- Carries a heap of toys, up to 200 N, in a claw crane.
- Datum: cabinet centre, front face of the posts, top of the supports. x is to the right, y to the back.
- Side rails at x = ±376, with ledges 18 mm wide; screws at x = ±365, y = 162 and 562.
- Front posts inside x = ±352 to y = 50; rear posts inside ±362 from y = 674. Front sill at y = 26, back wall at y = 704.
- Prize chute: x = −337 to −67, back to y = 258. Its flanges take screws at x = −350 and −54, y = 90 and 225.
- A prop from x = −30 to −6 and y = 112 to 574 takes screws at x = −17, y = 160 and 520; the sill's flange takes one at (150, 40).
- Cables rise from below into a duct, 16 mm square, that is stuck to the left rear post at (−354, 695) and begins level with the floor's top.
- The claw's fingers dip to 16 mm above the supports as they close.
- All screws are 3.5 × 22 mm tapping screws, with pan heads 6.6 mm wide and 2.9 mm high.
- 400 a year.

Beside the prop the widest span is 364 mm. I take 15 mm plywood. With the whole 200 N on a strip 200 mm wide, it bends 200 × 364³ / (48 × 6,000 × 56,250) = 0.6 mm. Behind the prop it spans 716 mm, but that strip's share of the heap, about 43 N, bends it only about 1 mm. The closing fingers pass about 1 mm above the board, so it can't be thicker.

The outline is routed from sheet in one piece and painted. It keeps 0.5 mm from the side rails and 0.8 to 5 mm from posts, sill and back wall, so that the board drops in from above. The chute's corner is cut out to its exact inside line and is open to the front. On its left a strip 38.5 mm wide remains, which rests on ledge and chute. A small notch at the rear left lets the duct's cables through.

Inside corners have a radius of 5 mm, which a round cutter leaves. Eleven 4 mm holes take the screws into ledges, prop, sill and chute. In plain holes the heads would stand 2.9 mm above the board, and the closing fingers could strike those at the prop and on the chute's right by up to 2 mm. So each hole has a counterbore from above, 9 mm wide and 3.5 mm deep, which sinks the heads 0.6 mm below the board's top; the screws reach 10.5 mm below the board.

CAD program (FreeCAD, mm):

```python
"""Prize floor. z = 0 is the ground, 735 below the top of the supports; x and y are as in the brief."""

import math

import FreeCAD as App
import Part
from FreeCAD import Vector

Z = Vector(0, 0, 1)
BOTH = (1, -1)

CLEAR = 4
HEAD_ROOM = (9, 3.5)                        # counterbore that sinks the screws' heads below the claw's fingers
SIDE = 402
BACK = 704
POST = 50
REAR_POST_WIDE = 40
REAR_POST_DEEP = 30
OPENING = SIDE - POST                       # half the width between the front posts
BAY_FRONT, BAY_BACK = POST, BACK - REAR_POST_DEEP
BAY_MIDDLE = (BAY_FRONT + BAY_BACK) / 2
DOOR_DEEP = 22
FIN_THICK = 3
FIN_BACK = DOOR_DEEP + FIN_THICK
RAIL_WIDE = 26
WAIST = 725                                 # underside of the middle rails
FLOOR_UNDER, FLOOR_THICK = WAIST + 10, 15
FLOOR_TOP = FLOOR_UNDER + FLOOR_THICK
CHUTE_LEFT = -337
CHUTE_RIGHT = -67
CHUTE_BACK = 258
TRAY_X = -30
TRUNKING = 16
TRUNKING_AT = (REAR_POST_WIDE - SIDE + TRUNKING / 2, BACK - 1 - TRUNKING / 2)
SIDES = [App.Placement(Vector(s * SIDE, BAY_MIDDLE, 0), App.Rotation(Z, 90 - s * 90)) for s in BOTH]


def moved(points, *frames):
    """The points, as they lie in each of the frames."""
    return [frame.multVec(p) for frame in frames for p in points]


LEDGE_HOLES = [(-RAIL_WIDE - 11, s * 200) for s in BOTH]
FLOOR_SEATS = moved([Vector(x, y, FLOOR_TOP) for x, y in LEDGE_HOLES], *SIDES) + [
    Vector(150, FIN_BACK + 15, FLOOR_TOP)] + [Vector(TRAY_X + 13, y, FLOOR_TOP) for y in (160, 520)]
HANGER_SEATS = [Vector(x, y, FLOOR_TOP) for x in (CHUTE_LEFT - 13, CHUTE_RIGHT + 13) for y in (90, 225)]


def outline(corners, z):
    """A polygon with square corners, at height z; a corner's third number is its radius."""
    points = [Vector(c[0], c[1], z) for c in corners]
    bends = []
    for i, (a, b, *radius) in enumerate(corners):
        p = points[i]
        if radius:
            r = radius[0]
            before = (points[i - 1] - p).normalize()
            after = (points[(i + 1) % len(points)] - p).normalize()
            middle = p + (before + after) * (r * (1 - math.sqrt(0.5)))
            bends.append((p + before * r, middle, p + after * r))
        else:
            bends.append((p,))
    edges = []
    for i, bend in enumerate(bends):
        edges.append(Part.LineSegment(bends[i - 1][-1], bend[0]).toShape())
        if len(bend) == 3:
            edges.append(Part.Arc(*bend).toShape())
    return Part.Face(Part.Wire(edges))


def holes(seats, diameter, depth):
    """Round holes, from each seat to depth below it."""
    return [Part.makeCylinder(diameter / 2, depth, seat - Z * depth) for seat in seats]


def floor_outline():
    edge, back, post, rear = SIDE - RAIL_WIDE - 0.5, BACK - 1, OPENING - 5, SIDE - REAR_POST_WIDE - 1
    near, r = FIN_BACK + 3, 5
    right = [(post, near), (post, POST + 3, r), (edge, POST + 3), (edge, BAY_BACK - 3), (rear, BAY_BACK - 3, r), (rear, back)]
    mouth = [(CHUTE_LEFT, POST + 3), (CHUTE_LEFT, CHUTE_BACK, r), (CHUTE_RIGHT, CHUTE_BACK, r), (CHUTE_RIGHT, near)]
    x, y = TRUNKING_AT[0] + TRUNKING / 2, TRUNKING_AT[1] - TRUNKING / 2
    loom_way = [(x, back), (x, y, r), (-rear, y)]
    return outline(right + loom_way + [(-x, *rest) for x, *rest in right[-2:1:-1]] + mouth, FLOOR_UNDER)


floor = floor_outline().extrude(Z * FLOOR_THICK)
floor = floor.cut(holes(FLOOR_SEATS + HANGER_SEATS, CLEAR, FLOOR_THICK))
floor = floor.cut(holes(FLOOR_SEATS + HANGER_SEATS, *HEAD_ROOM))

result = floor
Part.show(result)
```
